A drone's servo covers must come off and go back on many times, but the body under them is soft foam that holds no thread. Each cover rests on two of these anchors, 32 mm apart in plan but only 24 mm apart square to the servo's axis, and it meets each anchor's flat top with a 1.4 mm floor pierced by a 2.5 mm hole. Below that top, which is the datum, the foam reaches at least 20 mm down, but the servo's pocket cuts into the side of each anchor's hole: for the first 11 mm at one anchor and 14.4 mm at the other, foam surrounds only about 155 and 130 degrees of it; a stalled servo turns its cover with 0.45 N m, and 800 anchors are needed a year.

The stall torque gives each anchor about 0.45 / 0.024 = 19 N. A plain post glued into the foam spreads that over its side.

I make it 7 mm across and 16.5 mm long, which leaves at least 3.5 mm of foam below. Of its flank of about 350 mm², the servo's pocket leaves some 210 mm² glued on one anchor and 150 mm² on the other, so 19 N gives up to 0.13 MPa. Moulded bead foam, good for a few tenths of a MPa, still bears that. The lower edge has a 0.6 mm chamfer to enter its pocket without scraping off the glue.

A 1.7 mm pilot hole, 7 mm deep, takes a 2.2 x 6.5 mm thread-forming screw. With 1.4 mm of cover under the head, 5.1 mm of screw enters and its point stays clear of the bottom. The 2.65 mm wall round the pilot resists splitting.

PA12 is tough enough to form and reuse the thread. Such small posts are printed in powder in the gaps between larger pieces.

The model, in CadQuery:

```python
"""Servo post."""

import cadquery as cq

PILOT_22 = 1.7
POST_D = 7
SERVO_POST_L = 16.5

result = (
    cq.Workplane("XY")
    .circle(POST_D / 2)
    .extrude(-SERVO_POST_L)
    .faces("<Z")
    .chamfer(0.6)
    .cut(cq.Workplane("XY").circle(PILOT_22 / 2).extrude(-7))
)
```
